- First wheel of a gearbox, driven by the motor's own pinion at 1,200 r/min; it must run quietly both ways and reduce 4:1.
- Pinion: 10 teeth, normal module 0.5, pressure angle 20°, right-hand helix of 20°, profile shift +0.4; axis 13.30 mm away.
- Tooth load: 47 N along the pitch circle, 17 N along the axis.
- Shaft: knurled seat, 6.04 mm over its crests, ending at a shoulder. Take that shoulder as zero.
- Room: a plate lies 4.7 mm from the shoulder on this wheel's side, and an 8 mm thrust washer stands 0.5 mm out of it; another wheel turns 0.6 mm beyond the shoulder.
- Grease; 30,000 a year.

Ratio and pinion settle the teeth: 40 of them, normal module 0.5, left-hand helix, with a shift of -0.4 to keep the 13.30 mm centre distance. The tip circle comes to 21.9 mm.

The width is mine to choose. At 4 mm, 0.7 mm stays free to the plate and 0.2 mm to the washer, and the load is 47 / (4 x 0.5) = 24 MPa before the tooth-form factor, which is light. The helix overlaps by 4 x sin 20° / (π x 0.5) = 0.87 of a pitch, so load passes smoothly from tooth to tooth.

The blank is a plain disc turned from 16MnCr5 bar, which makes hobbing simple. Case-hardening protects the fast-running flanks. Stop-off paste keeps the carbon out of the bore, because the knurl can't bite into a hard one. The bore is ground to 6 mm afterwards, so that the teeth run true and the knurl grips with 0.04 mm of interference. Chamfers of 0.3 mm lead it onto the seat.

CAD program (build123d, mm):

```python
"""Helical wheel. Its face toward the plate lies on z = 0; the other, at z = 4, meets the shaft's shoulder."""

import math
from typing import NamedTuple
from build123d import *

def polar(radius, angle, about=(0, 0)):
    return (about[0] + radius * math.cos(math.radians(angle)), about[1] + radius * math.sin(math.radians(angle)))


EDGE = 0.3  # chamfer of bore and rim
PRESSURE_ANGLE = 20
BACKLASH = 0.04  # off the teeth of each gear


class Gear(NamedTuple):
    module: float
    teeth: int
    shift: float
    helix: float = 0  # + is right-handed

    @property
    def pitch_r(self):
        return self.module * self.teeth / 2 / math.cos(math.radians(self.helix))

    @property
    def tip_d(self):
        return 2 * (self.pitch_r + self.module * (1 + self.shift))

    def twist(self, length):
        return math.degrees(length * math.tan(math.radians(self.helix)) / self.pitch_r)


class Stage(NamedTuple):
    """One mesh. The wheel's shift is the pinion's, negative, so the centre distance stays standard."""

    pinion: Gear
    teeth: int
    width: float
    bore: float

    @property
    def wheel(self):
        return Gear(self.pinion.module, self.teeth, -self.pinion.shift, -self.pinion.helix)

    @property
    def centres(self):
        return self.pinion.pitch_r + self.wheel.pitch_r

    @property
    def ratio(self):
        return self.teeth / self.pinion.teeth


STAGE_1 = Stage(Gear(0.5, 10, 0.4, 20), teeth=40, width=4, bore=6)


def section(points):
    """Half of a round piece's section, from (radius, z) corners; a third number rounds that corner."""
    with BuildSketch(Plane.XZ) as half:
        Polygon(*[point[:2] for point in points], align=None)
        for point in points:
            if len(point) > 2:
                fillet(half.vertices().sort_by_distance((*point[:2], 0))[0], point[2])
    return half.sketch


def tooth_gaps(gear):
    """The gaps that the hob cuts: involute flanks and a round root. A tooth stands on +X."""
    pressure = math.atan(math.tan(math.radians(PRESSURE_ANGLE)) / math.cos(math.radians(gear.helix)))
    base = gear.pitch_r * math.cos(pressure)
    root = gear.pitch_r - gear.module * (1.25 - gear.shift)
    foot, top = max(base, root + 0.2 * gear.module), gear.tip_d / 2 + 0.05
    tooth = (math.pi / 2 + 2 * gear.shift * math.tan(math.radians(PRESSURE_ANGLE))) / gear.teeth - BACKLASH / 2 / gear.pitch_r
    flank = []
    for share in (0, 0.1, 0.35, 0.65, 1):
        radius = foot + share * (top - foot)
        roll = math.acos(base / radius)
        half = tooth + math.tan(pressure) - pressure - (math.tan(roll) - roll)
        flank.append(polar(radius, 180 / gear.teeth - math.degrees(half)))
    other = [(x, -y) for x, y in flank]
    with BuildSketch() as gap:
        with BuildLine():
            Spline(*other)
            Polyline(other[-1], (top, other[-1][1]), (top, flank[-1][1]), flank[-1])
            Spline(*flank)
            ThreePointArc(flank[0], (root, 0), other[0])
        make_face()
    return [Rot(Z=(k + 0.5) * 360 / gear.teeth) * gap.face() for k in range(gear.teeth)]


def hobbed(gear, start, end):
    """What the hob takes out between two levels; a helix winds on from the first."""
    faces = [Pos(Z=start) * gap for gap in tooth_gaps(gear)]
    if gear.helix:
        return [Solid.extrude_linear_with_rotation(face, (0, 0, start), (0, 0, end - start), gear.twist(end - start)) for face in faces]
    return [Solid.extrude(face, (0, 0, end - start)) for face in faces]


def wheel_outline(stage):
    """The blank of a wheel, round its section from the bore's rear mouth."""
    bore, tip, width = stage.bore / 2, stage.wheel.tip_d / 2, stage.width
    return [(bore + EDGE, 0), (tip - EDGE, 0), (tip, EDGE), (tip, width - EDGE), (tip - EDGE, width), (bore + EDGE, width), (bore, width - EDGE), (bore, EDGE)]


stage = STAGE_1

gaps = hobbed(stage.wheel, 0, stage.width)
with BuildPart() as toothed:
    revolve(section(wheel_outline(stage)), Axis.Z)
    add(gaps, mode=Mode.SUBTRACT)

result = toothed.part
```
